A vehicle that hangs from a ceiling track draws its power through two ferrite pickups, one to each side. Two posts, 116 mm apart along the track, hold both pickups over the vehicle's top plate.

Datum: the plate's upper face, at the track's middle; y is across the track.
- The plate is 12 mm thick, with holes for M6 at y ±26. They are counterbored 6.5 mm deep from below, so screws M6 x 16 reach 10.5 mm past the plate.
- Each pickup weighs about 3 kg. The back of its insulating carrier stands at y ±52, from 4 to 104 mm high. In line with each post it has holes for M5 at heights of 28 and 80; the screws reach 12 mm past the carrier.
- A circuit board stands against one post, facing along the track. Its M3 holes are 72 apart across and 74 in height, about a middle 54 mm up.
- A sheet cover rests on both posts at 100 mm, with a hole for M4 at y 0.
- The vehicle brakes at 3 m/s² and must stay light.
- One design for both places; 600 a year.

The post is a flat frame, 104 wide, 100 high and 16 thick, milled from 6061-T6 plate and anodised. Its two edges are the seats of the carriers, so one piece sets the distance between both pickups.

The load is small. Braking takes 6 kg × 3 m/s² / 2 = 9 N a post, so the threads decide the thickness: an M6 in 16 mm keeps 5 mm of metal on each side. Two M6 enter from below, two M5 in each edge, one M4 in the top.

A window of 56 × 60 takes out about 0.14 kg. It leaves columns 24 mm wide, and the M5 holes, drilled 16 mm deep, end 8 mm short of it. Its corners have a 10 mm radius for an ordinary cutter.

Four M3 threads for the board are in one face of every post, though only one post uses them. That keeps a single part number.

The part in CadQuery (millimetres):

```python
"""Pickup post."""

import cadquery as cq

SHEET = 2
CORE_Y = (56, 116)
CORE_Z = (4, 104)
CORE_LEG = 14
CORE_MID = sum(CORE_Z) / 2
CARRIER_T = 4
POST_T, POST_HALF, POST_H = 16, CORE_Y[0] - CARRIER_T, CORE_Z[1] - 4
PITCH = {3: 0.5, 4: 0.7, 5: 0.8, 6: 1}
TUNING_BOARD = (82, 84)


def tapped(body, seats, size, reach, spare=3):
    """Threads at the major diameter; a blind one runs 2 pitches past the screw, and its drill some spare pitches more."""
    pitch = PITCH[size]
    end = reach + 2 * pitch
    drill = round(size - pitch + 0.01, 1)
    threads = seats.circle(size / 2).extrude(end, combine=False)
    drills = seats.circle(drill / 2).extrude(end + spare * pitch, combine=False)
    return body.cut(threads).cut(drills)


def make_pickup_post():
    post = (
        cq.Workplane("XY")
        .box(POST_T, 2 * POST_HALF, POST_H, centered=(True, True, False))
        .edges("|X")
        .fillet(3)
    )
    window = (
        cq.Workplane("XY", origin=(0, 0, CORE_MID))
        .box(2 * POST_T, 2 * 28, 2 * 30)
        .edges("|X")
        .fillet(10)
    )
    post = post.cut(window)

    # Post screws, from below
    seats = cq.Workplane("XY").pushPoints([(0, -26), (0, 26)])
    post = tapped(post, seats, 6, 16 - 5.5)

    # Tuning cover screw, from above
    seats = cq.Workplane("YX", origin=(0, 0, POST_H)).pushPoints([(0, 0)])
    post = tapped(post, seats, 4, 8 - SHEET)

    # Core screws, from both ends
    core_reach = 30 - (CORE_LEG + CARRIER_T)
    seats = cq.Workplane("XZ", origin=(0, POST_HALF, CORE_MID)).pushPoints([(0, -26), (0, 26)])
    post = tapped(post, seats, 5, core_reach)
    seats = cq.Workplane("ZX", origin=(0, -POST_HALF, CORE_MID)).pushPoints([(-26, 0), (26, 0)])
    post = tapped(post, seats, 5, core_reach)

    # Tuning board standoffs, from the -x side
    w, h = TUNING_BOARD
    seats = cq.Workplane("YZ", origin=(-POST_T / 2, 0, CORE_MID)).rarray(w - 10, h - 10, 2, 2)
    return tapped(post, seats, 3, 6)


result = make_pickup_post()
```
